Background: a small right-angle reducer drives a cross shaft that moves both arms of a robot's picking head. It needs a base that sets it at the shaft's height.

Heights are from the underside of the head's floor plate.
- Floor plate: 12 mm thick, flat.
- Shaft axis: 51 mm up.
- Reducer: a 42 mm cube centred on the shaft, with four M4 threads in its underside, 15 mm either side of the middle both ways.
- M4 x 40 screws come from below, through the floor.
- The motor stands upright on the reducer; together they weigh about 1 kg.
- Torque about the shaft: up to 4 N·m, in both directions.
- Yearly need: 100.

The gap to fill runs from 12 to 51 − 21 = 30 mm, so the foot is 18 mm high. That size is milled, because it sets the shaft in line with its bearings.

A single block of 6061, 42 mm square like the reducer, covers all four screws and gives the upright motor its full footprint to stand on. Four loose spacers would do the same job but have to be held in place during assembly.

The holes are plain 4.5 mm, 15 mm from the middle each way. A 40 mm screw passes 12 of floor and 18 of foot, and has 10 left for the reducer's thread. The torque makes a couple of about 130 N between the screw rows, so the block could be far weaker; at this size, pockets would cost more than the metal they save.

The part in FreeCAD (millimetres):

```python
"""Reach gear foot. Drawn from its own underside, which stands on the floor plate: z = 0 here is 12 mm up in the brief."""

import FreeCAD as App
import Part
from FreeCAD import Vector

Z = Vector(0, 0, 1)
SIDES = (1, -1)
CLEARANCE = {3: 3.4, 4: 4.5, 5: 5.5, 6: 6.6, 8: 9}

SMALL_GEAR = 42
FLOOR_T = 12
REACH_Z = 51

height = REACH_Z - SMALL_GEAR / 2 - FLOOR_T
foot = Part.makeBox(SMALL_GEAR, SMALL_GEAR, height, Vector(-SMALL_GEAR / 2, -SMALL_GEAR / 2, 0))
holes = [Part.makeCylinder(CLEARANCE[4] / 2, 20, Vector(a * 15, b * 15, 0), Z) for a in SIDES for b in SIDES]

result = foot.cut(holes)
Part.show(result)
```
